Inside a robot arm's joint, this part closes the motor at the back, carries the rotor's rear bearing and bears the brake. 600 a year.

Heights are from a shoulder in the housing, positive to the rear:
- Housing: bore 94.04 below the shoulder, 112 above it; three M3 threads on a 102 circle, at 90°, 210° and 330°.
- The motor's windings end at −5 and must not be touched. Three leads of 1.8 mm leave side by side at radius 41, at 180°, sleeved where they pass this part.
- Bearing 25 x 37 x 7, from −3 to 4. Its depth is set by the shaft and varies by a few tenths.
- Brake: seat at 6, three M3 x 20 screws on a 63 circle, at 0°, 120° and 240°, 12 mm of them in the brake, 2 N m.
- Three standoffs on a 100 circle, at the brake screws' angles, with M3 studs 6 long. Under each stud the housing's shoulder has a relief hole, 3.2 across and 1 deep.

Everything hangs on the bearing running true to the motor's bore, so I turn the bearing seat and the 94 mm pilot in one chucking. The material is 6061, light and quick to cut; 2 N m on three screws at radius 31.5 is only 21 N each.

The pilot reaches 3 mm into the housing and stops 2 mm short of the windings. The rim, 111.4 across and 6 thick, rests on the shoulder. Together they give 9 mm at the brake's screws, which need 8.

The bearing's seat is 37.04 across and 7.3 deep. The ring slides in, finds its own depth within that 0.3 mm and is then bonded. A lip 1.7 thick stands behind it.

The rim has three clear holes for the housing's screws, and between them three threads for the standoffs, whose studs use its full 6 mm. A 6 mm hole lets the three sleeved leads through. Both its mouths are countersunk: left sharp, the front edge, where the leads come up from the windings, could wear through the sleeve, so it is broken by 0.5 mm.

The part in OpenSCAD (millimetres):

```openscad
// Large end shield, about the joint's axis Z with the rear up; the housing's shoulder lies at z = 87.

$fn = 96;
eps = 0.1;

LEAD_IN = 0.5;
SLIP = 0.04;  // play of a pilot or a bonded seat, on the diameter
screw = 3;
clearance = 3.4;
bearing = [25, 37, 7];  // 6805: bore, outside, width
POST_ANGLES = [0, 120, 240];
SHIELD_ANGLES = [90, 210, 330];
MOTOR_ANGLE = 180;
SHIELD_T = 6;
BEARING_FLOAT = 0.3;  // the rear bearing finds its own depth before it is bonded

stator_d = 94;
stator_back = 79;
turns = 3;
shield = 87;
shield_bolts = 102;
room_d = 112;
brake_bolts = 63;
post_bolts = 100;
wire_r = 41;
motor_wire = 1.8;

shield_back = shield + SHIELD_T;
shield_front = stator_back + turns + 2;
thick = shield_back - shield_front;

module polar(r, angle) {
    rotate([0, 0, angle]) translate([r, 0, 0]) children();
}

module end_shield_profile() {
    pilot = stator_d / 2;
    rim = room_d / 2 - 0.3;
    seat = (bearing[1] + SLIP) / 2;
    floor_z = shield_front + bearing[2] + BEARING_FLOAT;
    polygon([
        // outside
        [pilot - LEAD_IN, shield_front],
        [pilot, shield_front + LEAD_IN],
        [pilot, shield],
        [rim, shield],
        [rim, shield_back - LEAD_IN],
        [rim - LEAD_IN, shield_back],
        // inside
        [seat - 1.5, shield_back],
        [seat - 1.5, floor_z],
        [seat, floor_z],
        [seat, shield_front + LEAD_IN],
        [seat + LEAD_IN, shield_front]
    ]);
}

module through_hole(d) {
    translate([0, 0, shield_front - eps]) cylinder(d = d, h = thick + 2 * eps);
}

module wire_hole() {
    way = ceil(3.3 * motor_wire);
    r = way / 2;
    back_sink = 0.75;
    rotate_extrude()
        polygon([
            [0, shield_front - eps],
            // A countersink from the front breaks the edge where the leads come up from the windings
            [r + LEAD_IN + eps, shield_front - eps],
            [r, shield_front + LEAD_IN],
            [r, shield_back - back_sink],
            [r + back_sink + eps, shield_back + eps],
            [0, shield_back + eps]
        ]);
}

module end_shield_holes() {
    for (a = SHIELD_ANGLES) polar(shield_bolts / 2, a) through_hole(clearance);
    for (d = [post_bolts, brake_bolts], a = POST_ANGLES) polar(d / 2, a) through_hole(screw);
    polar(wire_r, MOTOR_ANGLE) wire_hole();
}

difference() {
    rotate_extrude($fn = 288) end_shield_profile();
    end_shield_holes();
}
```
